We need a pin that holds three stacked pieces of a building set together: one on one side of a joint plane, two on the other. A toy robot car uses ten, so 200,000 a year.

Measure from the joint plane. Every piece counts as 7.8 mm thick, and their middles lie at 4 mm on the short side, and at 4 and 12 mm on the long side. Each has a 4.8 mm hole, opened to 6.2 mm for 0.8 mm at both faces. The pin must not stand proud of the outer faces, at 7.9 and 15.9 mm, and must not slide through.

A child pushes it in by thumb and pulls it out again, some 50 times, with no more than 30 N. The joint should have no rattle. Indoor use.

The pin has to spring and slide many times without wearing, which suits acetal, injection moulded.

A 5.9 mm collar, 0.8 mm to each side of the joint plane, drops into the two facing counterbores and stops the pin. The ends reach 7.85 and 15.85 mm, just inside the outer faces. Near each tip, lips of 5.1 mm open in the far counterbore. They are ramped at 30 and 35 degrees, so they hold but still let go by hand.

The body is 4.78 mm, with two ribs at 4.88 that squeeze by 0.08 in the 4.8 hole and stop the rattle. They need something that gives. At the tips that is a 1 mm slot, 5.85 mm deep. The first of the two pieces on the long side lies beyond that slot's reach, so I cut a closed window there, from 0.8 to 8.5 mm. A 3 mm bore keeps the wall even.

The part in build123d (millimetres):

```python
"""Long pin. A window lets the ribs give in the first of the two beams on its long end."""

import math
from functools import cache
from build123d import *

PITCH = 8
HALF = PITCH / 2
DRAFT = 0.6
SLOPE = math.tan(math.radians(DRAFT))
PIN_D, PIN_BORE, PIN_SHORT = 4.78, 3, 0.15
COLLAR_D, COLLAR_H = 5.9, 0.8
LIP_D, LIP_L, LIP_FLATS, LIP_LEAD, LIP_BACK = 5.1, 0.8, 2.4, 30, 35  # ramps in and out, in degrees to the axis
PIN_SLOT_W = 1
PIN_SLOT_L = 6
RIB_D, RIB_W = 4.88, 0.8  # friction ribs, tight in the hole


def outline(points, plane=Plane.XY):
    """A face through points; three points in a list are an arc."""
    with BuildSketch(plane) as sketch:
        with BuildLine():
            runs = [p if isinstance(p, list) else [p] for p in points]
            for run, after in zip(runs, runs[1:] + runs[:1]):
                if len(run) == 3:
                    ThreePointArc(*run)
                if math.dist(run[-1], after[0]) > 1e-6:
                    Line(run[-1], after[0])
        make_face()
    return sketch.sketch


def turned(points, axis=Axis.Z):
    """A solid of revolution: (radius, z) about Z, or (x, radius) about X."""
    with BuildPart() as solid:
        revolve(outline(points, Plane.XZ if axis == Axis.Z else Plane.XY), axis)
    return solid.part


def pin_slot(start, end):
    with BuildPart() as slot:
        with BuildSketch():
            with Locations(((start + end) / 2, 0)):
                SlotOverall(end - start, PIN_SLOT_W)
        extrude(amount=HALF, both=True)
    return slot.part


@cache
def pin_end(length):
    """A slotted end with its half of the collar, two friction ribs and two low lips, which are ramped both ways: a thumb pushes it in, and a pinch pulls it out."""
    tip, rise = length - PIN_SHORT, (LIP_D - PIN_D) / 2
    lip, nose = tip - LIP_L, PIN_D / 2 - 0.1
    back, lead = rise / math.tan(math.radians(LIP_BACK)), (LIP_D / 2 - nose) / math.tan(math.radians(LIP_LEAD))
    with BuildPart() as end:
        add(turned([(lip, 0), (lip, PIN_D / 2), (lip + back, LIP_D / 2), (tip - lead, LIP_D / 2), (tip, nose), (tip, 0)], Axis.X))
        Box(2 * length, LIP_D + 1, LIP_FLATS, mode=Mode.INTERSECT)
        with BuildSketch(Plane.YZ):
            Circle(RIB_D / 2)
            Rectangle(RIB_D + 1, RIB_W, mode=Mode.INTERSECT)
        extrude(amount=lip + back)
        add(turned([(0, 0), (0, COLLAR_D / 2), (COLLAR_H, COLLAR_D / 2), (COLLAR_H, PIN_D / 2), (tip - lead, PIN_D / 2), (tip, nose - 0.1), (tip, 0)], Axis.X))
        add(pin_bore(length), mode=Mode.SUBTRACT)
        add(pin_slot(max(length - PIN_SLOT_L, 1), length + PIN_SLOT_W), mode=Mode.SUBTRACT)
    return end.part


def pin_bore(length):
    return turned([(0, 0), (0, PIN_BORE / 2 - SLOPE * length), (length, PIN_BORE / 2), (length, 0)], Axis.X)


def two_ended(first, second):
    with BuildPart() as pin:
        add(pin_end(first))
        add(pin_end(second), rotation=(0, 0, 180))
    return pin.part


with BuildPart() as pin:
    add(two_ended(PITCH, 2 * PITCH))
    add(pin_slot(-PITCH - 0.5, -COLLAR_H), mode=Mode.SUBTRACT)

result = pin.part
```
